- Job: the soft end of a robot hand's little finger, which touches and holds things.
- Datum: the finger's last hinge axis; y to the finger's back, z to its end; mm.
- It is carried by a metal core. Up to z 10 the core is the finger's visible body, there 12.4 wide and from y −6.9 to 5.8.
- Beyond that a stem 6.6 wide, at its root from y −3.4 to 2.8, runs on, bending toward the palm, with a round end of 2.2 radius at y −3.6, z 24. Three 2.5 holes cross it at (y, z) −1.1, 14.2; −2.2, 18.4; −3.2, 22.6.
- On the palm side below z 10 the core has an open channel 5.4 wide, with its floor at y −3.4 and corners of radius 2 at its mouth. The floor ends at z 3.9; below it a slot runs right through the core, in which a spring and a strut move. Keep clear of them: no silicone below z 3.9 at the floor, rising to z 5.5 at the palm face, where the spring's leg passes when the finger curls.
- Push on the pad: up to 26 N, also sideways. It must not come off or twist.
- Reach no further than z 35.
- Dry indoor use; 1,000 a year.

A pushed-on cap would creep off under 26 N of sideways drag. I mould the tip in silicone straight onto the primed core, where it flows through the three cross holes and locks itself.

The outside leaves the core's body flush at z 10 and sweeps 5.6 mm toward the palm by its end at z 31, closing in a dome over the last 9 mm. That presents a pad, not an edge, to a thing held against the palm. A 0.8 mm hollow lies on the palm side below the pad.

At the sides there are 2.9 mm of silicone over the stem, and 4.8 mm beyond its end, enough to give round an edge while the stem still backs the push. A tongue 5.4 mm wide runs down into the core's channel, so the soft face continues toward the joint.

The model, in CadQuery:

```python
"""Little tip."""

import math
import cadquery as cq

TIP_LENGTH = 31
TIP_SLOT = 5.4
SLOT_ROOF = 3.9
TIP_COLLAR = 10
TONGUE_Y = -3.4
TONGUE_Z = 5.5
TONGUE_FLARE = 2
TIP_ROOT = [(-7, -6.3, 6.3, -6.5, 6.5, 3), (2, -6.3, 6.3, -6.6, 6.4, 3), (TIP_COLLAR, -6.2, 6.2, -6.9, 5.8, 2.7)]
TIP_DOME, TIP_HOLLOW, TIP_CURL = 9, 0.8, 0.19  # how far the tip curves toward the palm, by its length
STEM_W, SHORT_STEM = 6.6, (-3.6, 24, 2.2)  # core inside the rubber
ANCHOR_D = 2.5
STEM_ANCHORS = (0.3, 0.6, 0.9)


def polar(r, angle, about=(0, 0)):
    return about[0] + r * math.cos(math.radians(angle)), about[1] + r * math.sin(math.radians(angle))


def section(z, x0, x1, y0, y1, n, mid):
    """The outline across Z at z: x0 to x1 wide at mid, y0 to y1 deep. n: 2 an ellipse, 3 full, 6 nearly square."""
    x, half, edges = (x0 + x1) / 2, (x1 - x0) / 2, []
    for high in (y1 - mid, y0 - mid):
        fine = []
        for k in range(401):
            c, s = math.cos(k * math.pi / 400), math.sin(k * math.pi / 400)
            rise = abs(s) ** (2 / n) if 0 < k < 400 else 0
            fine.append(cq.Vector(x + half * math.copysign(abs(c) ** (2 / n), c), mid + high * rise, z))
        run = [0]
        for a, b in zip(fine, fine[1:]):
            run.append(run[-1] + (b - a).Length)
        points = [fine[0]]
        for k in range(1, 12):
            s = run[-1] * k / 12
            i = max(j for j, r in enumerate(run) if r <= s)
            points.append(fine[i] + (fine[i + 1] - fine[i]) * ((s - run[i]) / (run[i + 1] - run[i])))
        points.append(fine[-1])
        ways = [cq.Vector(0, math.copysign(run[-1] / 12, way * high), 0) for way in (1, -1)]
        edges.append(cq.Edge.makeSpline(points, tangents=ways, parameters=list(range(13)), scale=False))
    return cq.Wire.assembleEdges(edges)


def even(rows, count=20):
    """Rows at even steps, on curves that pass through the given ones and never overshoot them: a loft through uneven sections bulges."""
    steps = [math.hypot(b[0] - a[0], max(abs(v - u) for u, v in zip(a[1:5], b[1:5]))) for a, b in zip(rows, rows[1:])]
    rates = [[(v - u) / h for u, v in zip(a, b)] for a, b, h in zip(rows, rows[1:], steps)]
    slopes = [rates[0], *([2 * p * q / (p + q) if p * q > 0 else 0 for p, q in zip(a, b)] for a, b in zip(rates, rates[1:])), rates[-1]]
    out = []
    for i in range(count):
        s, k = i * sum(steps) / (count - 1), 0
        while k < len(steps) - 1 and s > steps[k]:
            s, k = s - steps[k], k + 1
        t, h = s / steps[k], steps[k]
        out.append([
            (1 + 2 * t) * (1 - t) ** 2 * a + t * (1 - t) ** 2 * h * p + t * t * (3 - 2 * t) * b + t * t * (t - 1) * h * q
            for a, b, p, q in zip(rows[k], rows[k + 1], slopes[k], slopes[k + 1])
        ])
    return out


def body(rows):
    """A smooth solid along Z through rows (z, x0, x1, y0, y1, n)."""
    rows = even([(*r, (r[3] + r[4]) / 2) for r in rows])
    return cq.Workplane(obj=cq.Solid.makeLoft([section(*r) for r in rows]))


def stem(end):
    """The core inside a fingertip. It is primed for silicone, which also locks itself through the cross holes."""
    y, z, r = end
    foot, heel = (2.8, TIP_COLLAR), (TONGUE_Y, TIP_COLLAR + 3)
    # the straight sides touch the round end at these angles
    a0 = math.degrees(math.atan2(z - foot[1], y - foot[0]) - math.acos(-r / math.dist(foot, (y, z))))
    a1 = math.degrees(math.atan2(heel[1] - z, heel[0] - y) - math.acos(r / math.dist(heel, (y, z))))
    wrap = (a1 - a0) % 360
    return (
        cq.Workplane("YZ")
        .workplane(offset=-STEM_W / 2)
        .moveTo(TONGUE_Y, TIP_COLLAR - 1)
        .lineTo(2.8, TIP_COLLAR - 1)
        .lineTo(*foot)
        .lineTo(*polar(r, a0, (y, z)))
        .threePointArc(polar(r, a0 + wrap / 2, (y, z)), polar(r, a0 + wrap, (y, z)))
        .lineTo(*heel)
        .close()
        .pushPoints(stem_anchors(end))
        .circle(ANCHOR_D / 2)
        .extrude(STEM_W)
    )


def stem_anchors(end):
    return [(end[0] * t, TIP_COLLAR + (end[1] - TIP_COLLAR) * t) for t in STEM_ANCHORS]


def tongue(low):
    """The rubber runs down between the cheeks, whose corners are rounded."""
    half = TIP_SLOT / 2
    return (
        cq.Workplane("XZ", origin=(0, TONGUE_Y, 0))
        .moveTo(-half, low)
        .lineTo(half, low)
        .lineTo(half, TIP_COLLAR - TONGUE_FLARE)
        .tangentArcPoint((TONGUE_FLARE, TONGUE_FLARE))
        .lineTo(8, TIP_COLLAR)
        .lineTo(8, TIP_COLLAR + 1)
        .lineTo(-8, TIP_COLLAR + 1)
        .lineTo(-8, TIP_COLLAR)
        .lineTo(-half - TONGUE_FLARE, TIP_COLLAR)
        .tangentArcPoint((TONGUE_FLARE, -TONGUE_FLARE))
        .close()
        .extrude(TONGUE_Y + 8)
    )


def domed(root, end, dome, hollow=0.0):
    """Rows that run in one sweep from the root row to the end row, and close over the last stretch; the palm's side is hollowed below the pad."""
    run, rows = end[0] - root[0], []
    stations = [(root[0] + (run - dome) * k / 5, 1) for k in range(5)] + [(end[0] - dome * (1 - math.sin(a)), math.cos(a) ** 0.85) for a in (math.radians(k * 8.6) for k in range(11))]
    for z, size in stations:
        t = (z - root[0]) / run
        half, y0, y1, n = (a + (b - a) * (0.35 * t + 0.65 * t * t) for a, b in zip(root[2:], end[2:]))
        y0 += hollow * math.sin(math.pi * min(1, (z - root[0]) / (run - dome))) ** 2
        rows.append((z, -half * size, half * size, (y0 + y1 - (y1 - y0) * size) / 2, (y0 + y1 + (y1 - y0) * size) / 2, n))
    return rows


def tip_rows(length):
    return domed(TIP_ROOT[-1], (length, -6.4, 6.4, -6.1 - TIP_CURL * length, 5.5 - TIP_CURL * length, 2.1), TIP_DOME, TIP_HOLLOW)


tongue_side = (
    cq.Workplane("YZ", origin=(-8, 0, 0))
    .polyline([(-6.4, TONGUE_Z), (TONGUE_Y, SLOT_ROOF), (TONGUE_Y, TIP_COLLAR), (-6.6, TIP_COLLAR)])
    .close()
    .extrude(16)
)

rubber = (
    body(TIP_ROOT)
    .intersect(tongue(SLOT_ROOF))
    .intersect(tongue_side)
    .union(body(tip_rows(TIP_LENGTH)))
    .cut(stem(SHORT_STEM))
)

result = rubber
```
